- Carries the spinning bell of a drone motor in two ball bearings and centres the propeller.
- Heights from the lower bearing's underside.
- Bearings: bore 2, from 0 to 2.5 and from 9 to 11.5. Inner rings are 3 mm outside; the shields must not be touched.
- Bell's cap: hub from 12.4 to 16.0, bore 2.000 to 2.006. It goes on from above and has no other hold on the shaft.
- Propeller: bore 1.5, from 16 to 21. Screws into the cap carry its torque.
- Below 0 there is a 5.5 mm hole, 3 deep, for whatever keeps the shaft from lifting out. End float 0.05 to 0.1. The motor must come apart for service.
- Thrust 4 N upward, about 44 N in a crash.
- Yearly need: 12,000.

Three diameters and a collar on a 21.5 mm pin suit cold heading: the collar is upset and the thin end extruded, with little waste. Stainless 420 can then be hardened for the bearings and ground.

The journal is 1.995, so the bearings slide on. Above them a 2.9 collar fills the space from 11.5 to 12.4. It stops the cap and bears on the upper inner ring, just inside that ring's 3 mm edge.

The cap's seat is ground to 2.02 h6. In the given bore that is 0.008 to 0.020 tight, enough by estimate to hold far more than the crash load; a press-off test should confirm it. A 15° lead-in starts it straight.

The top is a 1.48 pin, 4 long, which centres the propeller and ends 1 mm below its top.

At the bottom, a 1.5 groove takes an E-clip under a shim picked for the float. The groove's root sees 44 / 1.77 = 25 MPa in a crash.

The part in CadQuery (millimetres):

```python
"""Motor shaft. Its collar stops it in the cap, and bears on the upper bearing's inner ring."""

from math import radians, tan
import cadquery as cq

STATOR_H = 6
STATOR_Z = 5.5
STATOR_TOP = STATOR_Z + STATOR_H
CAP_TOP = 16
CAP_HUB_Z = 12.4
SHAFT_D, SHAFT_SLIP, PIN_D, PIN_L = 2, 0.005, 1.48, 4
SHAFT_PRESS, PRESS_LEAD_L, PRESS_LEAD_ANGLE = 0.02, 0.3, 15  # the drive fit, H6/s6, that holds the bell on its shaft, and its ground lead-in
SHAFT_COLLAR_D = 2.9
SHIM_T = 0.3
GROOVE_D = 1.5
GROOVE_W = 0.45
SHAFT_TAIL = 0.8
LEAD_IN = 0.2


def turned(*points):
    """A half section (radius, height), revolved about z."""
    return cq.Workplane("XZ").polyline(points).close().revolve(360, (0, 0), (0, 1))


r, groove, end, top = SHAFT_D / 2, -SHIM_T - GROOVE_W, -SHIM_T - GROOVE_W - SHAFT_TAIL, CAP_TOP + PIN_L
press, journal = r + SHAFT_PRESS / 2, r - SHAFT_SLIP / 2
nose, nose_z = press - PRESS_LEAD_L * tan(radians(PRESS_LEAD_ANGLE)), CAP_TOP - LEAD_IN

result = turned(
    (0, end), (journal - LEAD_IN, end), (journal, end + LEAD_IN), (journal, groove), (GROOVE_D / 2, groove), (GROOVE_D / 2, -SHIM_T), (journal, -SHIM_T),
    (journal, STATOR_TOP), (SHAFT_COLLAR_D / 2, STATOR_TOP), (SHAFT_COLLAR_D / 2, CAP_HUB_Z), (press, CAP_HUB_Z),
    (press, nose_z - PRESS_LEAD_L), (nose, nose_z), (PIN_D / 2, CAP_TOP), (PIN_D / 2, top - LEAD_IN), (PIN_D / 2 - LEAD_IN, top), (0, top),
)
```
